- Job: the middle of a servo motor's body. It holds the stator, carries its heat away and joins the two end pieces.
- Datum: the motor's mounting face, z = 0, z to the rear. The housing fills z = 13.5 to 127.
- Stator: steel stack 122 mm across, z = 40 to 120, put in from the rear. It must not turn under 28.75 N m or shift, from -20 to 100 °C. About 150 W of heat.
- End pieces: each has a spigot of 123.93 mm, 6 mm long, with an O-ring, and four M5 screws at x ±58.5, y ±31. The screws reach 12 mm in at the front and 11 mm at the rear.
- The front winding head needs 118 mm of clear bore.
- Room: 130 mm wide and high. M8 screw heads, 13 mm across, pass outside on a 145 mm circle at 45°.
- A flat place on top for a 50 x 30 mm label.
- Coolant spray. 12,000 a year.

The section is the same all along, so I extrude it in 6063-T6, saw it and face it to 113.5 mm. There is no draft to eat into a thin wall.

The barrel's radius is 64.4 mm, which clears the M8 heads by 1.6 mm. Flat pads 45 mm wide stand at top and bottom, and the upper one takes the label. Four lugs of 5.2 mm radius surround the M5 threads, which are 14 mm deep at both ends. Two shallow grooves run along each flat pad.

The stator seat is bored to 121.8 mm, 0.2 under the stack. Aluminium outgrows steel by about 0.11 mm from 20 to 100 °C, so 0.09 mm of grip remains and no pin is needed. The wall there is 3.5 mm. The bore ahead of the seat is 120 mm, which leaves a 0.9 mm step that stops the stack at z = 40.

The front register is 124 mm. The rear one is bored to 123.9, because the shrink fit opens it by about 0.1 mm.

CAD program (CadQuery, mm):

```python
"""Housing."""

import math
import cadquery as cq

FLANGE_T = 13.5
STACK_Z0, STACK_L = 40, 80
STACK_Z1 = STACK_Z0 + STACK_L
HOUSING_END = 127
LEAD = 0.5
PITCH = {3: 0.5, 4: 0.7, 5: 0.8, 6: 1.0}
BARREL_R, PAD_W, PAD_CROWN = 64.5, 45, 220
LUG_X, LUG_Y, LUG_R = 58.5, 31, 5.2
TIE_SCREWS = [(sx * LUG_X, sy * LUG_Y) for sx, sy in ((1, 1), (-1, 1), (-1, -1), (1, -1))]
REGISTER_D = 124
HOUSING_BORE, HOUSING_TAP, REGISTER_L = 120, 14, 6.5
FLUTE_X, FLUTE_W, FLUTE_DEPTH = 18.5, 2.5, 1.5  # two grooves run along the top pad and two along the bottom pad
STATOR_D = 122
SHRINK = 0.2
REGISTER_STRETCH = 0.1  # the shrink fit opens the rear register by this much, so it is bored that much smaller


def station(z):
    return cq.Workplane("XY", origin=(0, 0, z))


def revolved(*points):
    """A closed outline of (radius, z), revolved about the axis."""
    return cq.Workplane("XZ").polyline(points).close().revolve(360, (0, 0), (0, 1))


def drill_depth(size, depth):
    return depth + 2.5 * PITCH[size]


def tapped_hole(size, depth):
    """A blind tapped hole, from z = 0 down."""
    core, floor = (size - PITCH[size]) / 2, drill_depth(size, depth)
    return revolved((0, 1), (size / 2, 1), (size / 2, -depth), (core, -depth), (core, -floor), (0, -floor - core * math.tan(math.radians(20))))


def barrel(length):
    """The housing without its grooves; its corners are relieved for the mounting screws."""
    side_x = BARREL_R - PAD_CROWN + math.sqrt(PAD_CROWN**2 - LUG_Y**2)
    sides = (
        station(FLANGE_T)
        .moveTo(side_x, -LUG_Y)
        .threePointArc((BARREL_R, 0), (side_x, LUG_Y))
        .lineTo(-side_x, LUG_Y)
        .threePointArc((-BARREL_R, 0), (-side_x, -LUG_Y))
        .close()
        .extrude(length)
    )
    return (
        sides
        .union(station(FLANGE_T).circle(BARREL_R - 0.1).extrude(length))
        .union(station(FLANGE_T).rect(PAD_W, 2 * BARREL_R).extrude(length))
        .union(station(FLANGE_T).pushPoints(TIE_SCREWS).circle(LUG_R).extrude(length))
        .edges("|Z")
        .filter(lambda e: abs(e.Center().y) > PAD_W / 2 and abs(e.Center().x) < LUG_X + LUG_R - 0.5)
        .fillet(1.2)
    )


STATOR_SEAT_R, REAR_REGISTER_R = (STATOR_D - SHRINK) / 2, (REGISTER_D - REGISTER_STRETCH) / 2
HOUSING_FRONT_BORE = [(REGISTER_D / 2 + LEAD, FLANGE_T), (REGISTER_D / 2, FLANGE_T + 2 * LEAD), (REGISTER_D / 2, FLANGE_T + REGISTER_L), (HOUSING_BORE / 2, FLANGE_T + REGISTER_L)]
HOUSING_REAR_BORE = [(REAR_REGISTER_R + LEAD, HOUSING_END), (REAR_REGISTER_R, HOUSING_END - 2 * LEAD), (REAR_REGISTER_R, HOUSING_END - REGISTER_L), (STATOR_SEAT_R + 0.3, HOUSING_END - REGISTER_L),
                     (STATOR_SEAT_R, STACK_Z1), (STATOR_SEAT_R, STACK_Z0), (HOUSING_BORE / 2, STACK_Z0)]

flutes = (
    station(FLANGE_T)
    .rarray(2 * FLUTE_X, 2 * BARREL_R, 2, 2)
    .rect(FLUTE_W, 2 * FLUTE_DEPTH)
    .extrude(HOUSING_END - FLANGE_T)
    .edges("|Z")
    .fillet(0.8)
)

housing = (
    barrel(HOUSING_END - FLANGE_T)
    .cut(flutes)
    .edges("|Z")
    .filter(lambda e: abs(abs(e.Center().x) - FLUTE_X) < FLUTE_W / 2 + 0.1 and abs(e.Center().y) > BARREL_R - 0.1)
    .fillet(0.5)
    .cut(revolved((0, FLANGE_T), *HOUSING_FRONT_BORE, *HOUSING_REAR_BORE[::-1], (0, HOUSING_END)))
)

rear_hole = tapped_hole(5, HOUSING_TAP)
front_hole = rear_hole.rotate((0, 0, 0), (1, 0, 0), 180)
for x, y in TIE_SCREWS:
    housing = housing.cut(rear_hole.translate((x, y, HOUSING_END))).cut(front_hole.translate((x, y, FLANGE_T)))

result = housing
```
